At each end of a carriage, 3 mm balls leave the loaded row and must turn back into a return bore. This part turns them and spreads grease. Depths are from the block's face, (width, height) from the middle and the bed.

Loaded rows are at (±17.75, 13), returns at (±12.25, 13). The rail's walls are at ±18, its floor at 6.5, its grooves 1.6 in radius. A loose half spool, 3.1 wide and 1.7 in radius, with 1 mm radius trunnions, 4.3 overall, guides the bend's inside. The nut's flange, 14 across with 5 wide ears and screws at (±9.5, 18.5), reaches depth 5.0. The ball screw is 8 across.

The block has M2 threads at (±15, 23) and (±8, 10.5), and 2 mm holes at (±15.2, 17.6). A 1 mm rubber seal and a steel plate go outside; bumpers strike at (±14.5, 17.4). An M3 nipple sits at (10, 23.7). A 0.6 mm wire along each loaded row, at (±19.6, 13), keeps the balls in while the carriage is off the rail; its 6 mm legs turn inward and lie flush in the cap's outer face, under the seal. Stay below height 27. 1,800 a year.

Curved ball paths, ducts and pegs in a piece this small call for moulding, and glass-filled nylon stands the bumpers' blows. The tool parts at the block's face, and the sides have 1 degree of draft.

The cap is 7 mm thick. Each half turn has a 3.3 mm passage on a 2.75 mm radius, with seats for the half spool's trunnions. A scoop of 1.3 mm radius reaches into the rail's groove and lifts the balls out. A chamber 5.3 mm deep clears the nut's screws by 0.3 mm and holds grease. Ducts 1.2 mm wide lead from the port to it and on to the half turns.

Two pegs of 1.8 mm place the cap. The lower M2 heads are sunk, so the circuits stay shut while the seal is off. On the outer face, collars and bumper posts stand 0.9 mm high. The steel plate seats on them, nips the 1 mm seal by a tenth, and passes a bumper's blow into the cap rather than the rubber.

The model, in CadQuery:

```python
"""End cap."""

import math

import cadquery as cq

AXIS_Z = 18.5
LEAD_IN = 0.3
SIDES = (-1, 1)
CLEAR = {2: 2.4, 2.5: 2.9, 3: 3.4, 4: 4.5}
BALL_Y = 17.75
BALL_Z = 13
TURN_R = 2.75
PASSAGE_D = 3.3
TURN_Y, RETURN_Y = BALL_Y - TURN_R, BALL_Y - 2 * TURN_R
WIRE_D = 0.6
WIRE_Y = 19.6
WIRE_LEG = 6
BLOCK_W = 38
FLANK_W, HEAD_Z, BLOCK_BOTTOM, BLOCK_BEVEL = 35, 21, 7.3, 1
SCREW_WAY_D = 9
CAP_T, CAP_TOP, CAP_DRAFT, CAP_PAD_W, CAP_PAD_TOP = 7, 26.4, 1, 6, 26.7
COLLAR_D = 4
COLLAR_H = 0.9
STRIKE_D = 4.6  # a post behind the plate at each bumper, solid down to the block
CAP_SCREWS = [(s * 15, 23) for s in SIDES]  # through plate, seal and cap
SUNK_SCREWS = [(s * 8, 10.5) for s in SIDES]  # under the seal: they keep the circuits shut while it is off
SUNK_BORE_D = 4.2
SUNK_BORE_DEPTH = 2.2
PEG_D = 2
PEG_PLAY = 0.2
PEG_L = 1.8
PEG_Y = 15.2
PEG_Z = 17.6
SCOOP_R, SCOOP_TIP = 1.3, 2.5  # its tip, so far from the block, ends in a land of 0.4
CHAMBER_DEPTH, CHAMBER_PLAY = 5.3, 0.3  # room for the nut's flange, and for grease
DUCT_W, DUCT_DEPTH = 1.2, 1
PORT_Y, PORT_Z, PORT_D = 10, 23.7, 3
TRUNNION_R = 1
GUIDE_PLAY = 0.1
TRUNNION_SEAT_L = 1  # with room for the gate's stub on a trunnion's end
NUT_BALL_D, NUT_BALL_CIRCLE = 1.2, 8.2  # 1.7 turns on each start bear about 5 kN at rest
NUT_RETURN_D, NUT_SKIN = 1.3, 0.5  # a lengthwise return bore for each start, and the steel on either side of it
NUT_D = round(NUT_BALL_CIRCLE + NUT_BALL_D + 2 * (NUT_RETURN_D + 2 * NUT_SKIN), 1)  # 14, in an H7 seat
NUT_FLATS = 13
NUT_EAR_W = 5
NUT_SCREW_Y = 9.5
BUMPER_Y = 14.5
BUMPER_Z = 17.4
BUMPERS = [(s * BUMPER_Y, BUMPER_Z) for s in SIDES]
PEGS = [(s * PEG_Y, PEG_Z) for s in SIDES]
ROWS = [(s * BALL_Y, BALL_Z) for s in SIDES]


def both_sides(half):
    """A closed outline from its right half."""
    return half + [(-y, z) for y, z in reversed(half)]


def nut_flange(play=0):
    r = NUT_D / 2 + play
    flat = NUT_FLATS / 2 + play
    ear = NUT_EAR_W / 2 + play
    mid = (flat + ear) / 2
    flat_x, ear_x, mid_x = [math.sqrt(r**2 - y**2) for y in (flat, ear, mid)]
    return (
        cq.Workplane("XY", origin=(0, AXIS_Z, 0))
        .moveTo(-flat_x, -flat)
        .lineTo(flat_x, -flat)
        .threePointArc((mid_x, -mid), (ear_x, -ear))
        .lineTo(NUT_SCREW_Y, -ear)
        .threePointArc((NUT_SCREW_Y + ear, 0), (NUT_SCREW_Y, ear))
        .lineTo(ear_x, ear)
        .threePointArc((mid_x, mid), (flat_x, flat))
        .lineTo(-flat_x, flat)
        .threePointArc((-mid_x, mid), (-ear_x, ear))
        .lineTo(-NUT_SCREW_Y, ear)
        .threePointArc((-NUT_SCREW_Y - ear, 0), (-NUT_SCREW_Y, -ear))
        .lineTo(-ear_x, -ear)
        .threePointArc((-mid_x, -mid), (-flat_x, -flat))
        .close()
    )


def cap_body():
    """The outside of an end cap: z = 0 lies on the block, x runs across it and y up."""
    flank, head = FLANK_W / 2, BLOCK_W / 2
    flanks = both_sides([(flank - BLOCK_BEVEL, BLOCK_BOTTOM), (flank, BLOCK_BOTTOM + BLOCK_BEVEL), (flank, CAP_TOP)])
    # the head's slopes run on into the flanks, so that the drafted faces meet in sharp corners
    shoulders = both_sides([(head - 6, HEAD_Z - 6), (head, HEAD_Z), (head, CAP_TOP)])
    pad_h = CAP_PAD_TOP - HEAD_Z
    return (
        cq.Workplane("XY")
        .polyline(flanks).close()
        .extrude(CAP_T, taper=CAP_DRAFT)
        .polyline(shoulders).close()
        .extrude(CAP_T, taper=CAP_DRAFT)
        # a pad at each edge, clear of a load on the block
        .pushPoints([(s * (BLOCK_W - CAP_PAD_W) / 2, CAP_PAD_TOP - pad_h / 2) for s in SIDES])
        .rect(CAP_PAD_W, pad_h)
        .extrude(CAP_T, taper=CAP_DRAFT)
        # scoops, which reach into the rail's raceways
        .pushPoints([(0, BALL_Z)])
        .slot2D(2 * BALL_Y + 2 * SCOOP_R, 2 * SCOOP_R)
        .extrude(CAP_T, taper=CAP_DRAFT)
        # grooves for the legs of the retainer wires
        .copyWorkplane(cq.Workplane("XY", origin=(0, 0, CAP_T)))
        .pushPoints([(s * WIRE_Y, BALL_Z) for s in SIDES])
        .rect(2 * WIRE_LEG + 0.4, WIRE_D + 0.1)
        .cutBlind(-WIRE_D - 0.1)
        # cored out opposite the port, under the seal
        .pushPoints([(-PORT_Y, PORT_Z)])
        .hole(PORT_D, CHAMBER_DEPTH)
        .pushPoints(SUNK_SCREWS)
        .hole(SUNK_BORE_D, SUNK_BORE_DEPTH)
        .pushPoints(CAP_SCREWS)
        .circle(COLLAR_D / 2)
        .extrude(COLLAR_H)
        .pushPoints(BUMPERS)
        .circle(STRIKE_D / 2)
        .extrude(COLLAR_H)
    )


def turn_pocket():
    """The room of one half turn, about the y axis, with the seats of its turn guide."""
    seat_r = TRUNNION_R + GUIDE_PLAY
    passage_r = PASSAGE_D / 2
    seat_y = passage_r + TRUNNION_SEAT_L
    return (
        cq.Workplane("XY")
        .moveTo(0, -seat_y)
        .lineTo(seat_r, -seat_y)
        .lineTo(seat_r, -passage_r)
        .lineTo(TURN_R, -passage_r)
        .threePointArc((TURN_R + passage_r, 0), (TURN_R, passage_r))
        .lineTo(seat_r, passage_r)
        .lineTo(seat_r, seat_y)
        .lineTo(0, seat_y)
        .close()
        .revolve(180, (0, 0, 0), (0, -1, 0))
    )


chamber = nut_flange(CHAMBER_PLAY).extrude(CHAMBER_DEPTH, taper=CAP_DRAFT)

cap = cap_body().cut(chamber)
for s in SIDES:
    cap = cap.cut(turn_pocket().translate((s * TURN_Y, BALL_Z, 0)))

duct_l = PORT_Z - AXIS_Z
cap = (
    cap.copyWorkplane(cq.Workplane("XY"))
    .pushPoints(ROWS)
    .circle(SCOOP_R + GUIDE_PLAY)
    .cutBlind(SCOOP_TIP)
    # grease ducts: from the port to the chamber, and on to each half turn
    .pushPoints(
        [(PORT_Y, PORT_Z - duct_l / 2)]
        + [(s * (RETURN_Y - DUCT_W / 2), AXIS_Z - duct_l / 2) for s in SIDES]
    )
    .rect(DUCT_W, duct_l)
    .cutBlind(DUCT_DEPTH)
    .copyWorkplane(cq.Workplane("XY", origin=(0, 0, CAP_T + COLLAR_H)))
    .pushPoints([(0, AXIS_Z)])
    .hole(SCREW_WAY_D)
    .pushPoints(CAP_SCREWS + SUNK_SCREWS)
    .hole(CLEAR[2])
    .pushPoints([(PORT_Y, PORT_Z)])
    .hole(PORT_D)
    .copyWorkplane(cq.Workplane("XY"))
    .pushPoints(PEGS)
    .circle((PEG_D - PEG_PLAY) / 2)
    .extrude(-PEG_L)
    .edges("<Z")
    .chamfer(LEAD_IN)
)

result = cap
```
